Between the two friction faces of a hoist motor's brake runs a disc that carries a lining on each side and passes the braking torque to the shaft.
- Toothed steel hub on the shaft: 24 straight teeth, module 2, 20°, 52 mm over the tips, 24 mm long; the disc must slide along it by itself when the brake opens
- Linings: two flat rings, 84 to 118 mm across and 3 mm thick, bonded on
- Friction faces: 10 mm apart with the brake closed, 10.4 mm open; both are recessed inside 66 mm across, one 2 mm deep and the other 2.5 mm
- The linings may lose 3 mm together
- Guide tubes round the disc leave 120 mm
- 58 N m, 1,650 N of spring force, 1,400 rpm, stops many times an hour
- Low inertia wanted
- 2,000 a year

The disc must be light, slide freely and carry 58 N m through its teeth. It is turned from 6061-T6 aluminium bar, and the toothed hole is broached.

Two 3 mm linings in a 10 mm gap leave 4 mm for the plate. At the teeth that would be narrow for aluminium on steel, so a 62 mm hub makes the disc 8 mm thick there. The force at the 24 mm pitch radius is 58 / 0.024 = 2,400 N, or 100 N per tooth. On 3.4 x 8 mm that is about 4 MPa, and still 15 MPa if only a quarter of the teeth carry.

The hub stands 2 mm proud on each side, 1 mm below new linings. As they wear it enters the recesses, with 2 mm of room all round.

About 0.16 mm of play at the teeth lets the disc float clear of both faces. The 118 mm outside matches the linings and passes inside the guide tubes.

The model, in FreeCAD:

```python
"""Brake disc."""

import math

import FreeCAD as App
import Part
from FreeCAD import Vector

BACKLASH = 0.04  # taken off each tooth, in modules
CARRIER = 4
LINING = 3
DISC = 118
CARRIER_HUB = 62
CARRIER_RISE = 2
DISC_THICK = CARRIER + 2 * LINING
HUB_MODULE = 2
HUB_COUNT = 24


def polar(radius, angle):
    return Vector(radius * math.cos(math.radians(angle)), radius * math.sin(math.radians(angle)), 0)


def tooth_flank(module, count, backlash, root, angle=20):
    """Points (radius, half the tooth's angle) of an involute flank, from the root to just past the tip."""
    pitch = module * count / 2
    across = math.radians(angle)
    tip = pitch + 1.15 * module
    half = (math.pi / 2 - backlash) / count + math.tan(across) - across
    radii = [root + (tip - root) * k / 5 for k in range(6)]
    rolls = [math.acos(min(1, pitch * math.cos(across) / r)) for r in radii]
    return [(r, math.degrees(half - math.tan(roll) + roll)) for r, roll in zip(radii, rolls)]


def carrier_spline():
    """The corners of the toothed hole that slides on the hub."""
    pitch = HUB_MODULE * HUB_COUNT / 2
    flank = tooth_flank(HUB_MODULE, HUB_COUNT, -BACKLASH, root=pitch - 0.7 * HUB_MODULE)
    tooth = [(r, -a) for r, a in flank] + flank[::-1]
    return [polar(r, a + 360 * k / HUB_COUNT) for k in range(HUB_COUNT) for r, a in tooth]


disc = Part.makeCylinder(DISC / 2, CARRIER)
hub = Part.makeCylinder(CARRIER_HUB / 2, CARRIER + 2 * CARRIER_RISE, Vector(0, 0, -CARRIER_RISE))
carrier = disc.fuse(hub).removeSplitter()

corners = carrier_spline()
spline = Part.Face(Part.makePolygon(corners + corners[:1]))
spline.translate(Vector(0, 0, -DISC_THICK))
carrier = carrier.cut(spline.extrude(Vector(0, 0, 2 * DISC_THICK)))

result = carrier
Part.show(result)
```
